Behind the main spar of a drone's detachable inner wing panel runs a second, lighter one, which holds the ribs in line and receives a lock pin at each end that sets the wing's incidence. The panel reaches from 285.3 to 1,399.7 mm out from the aircraft's middle; the pins have 16.6 mm shanks, butt on the spar's ends with a 19.05 mm flange, and are held by M6 screws that enter from above at 335 and 1,350 mm through threaded collars round the spar. Bending is estimated at 40 N m at 3.8 g, and with two in each aircraft we need 60 a year.

A drawn tube does both jobs: it is the spar, and its bore is the pin's socket. I choose 7075-T6, 19.05 x 1 mm. The bore of 17.05 mm takes the 16.6 mm pin with 0.45 mm of play, and the outside matches the pin's flange, so the tube's square end is the stop that sets the pin's depth.

The section modulus is 243 mm³, so 40 N m gives 165 MPa in the plain tube, against 503 MPa yield. A lock screw's hole cuts the modulus to about 170 mm³, so even the full 40 N m there would give 236 MPa across what is left, before counting the collar that is bonded round it.

The length is 1,114.4 mm, the full panel. Two 6.6 mm holes, 49.7 mm from each end, let the lock screws through to the pins. Each is drilled through the top wall only, and the threads are in the collars, because a 1 mm wall can't hold one. Saw and drilling jig are all it needs.

CAD program (CadQuery, mm):

```python
"""Inner rear spar. Z runs outboard from its inner end, which is 285.3 mm from the aircraft's middle, and X points up."""

import cadquery as cq

CLEAR = {3: 3.4, 4: 4.5, 5: 5.5, 6: 6.6, 8: 9}
ROOT_X = 285
JOINT_X, PANEL_GAP = 1400, 0.3  # transport joint
REAR_SPAR_D, REAR_SPAR_WALL = 19.05, 1
LOCK_AT = 50

INNER_PANEL = (ROOT_X + PANEL_GAP, JOINT_X - PANEL_GAP)
LOCK_XS = (ROOT_X + LOCK_AT, JOINT_X - LOCK_AT)
LOCK_HOLES = [(0, x - INNER_PANEL[0]) for x in LOCK_XS]
d = REAR_SPAR_D
wall = REAR_SPAR_WALL
length = INNER_PANEL[1] - INNER_PANEL[0]

tube = cq.Workplane("XY").circle(d / 2).circle(d / 2 - wall).extrude(length)

# The lock holes go through the upper wall only.
locks = cq.Workplane("YZ").pushPoints(LOCK_HOLES).circle(CLEAR[6] / 2).extrude(d / 2 + 1)

result = tube.cut(locks)
```
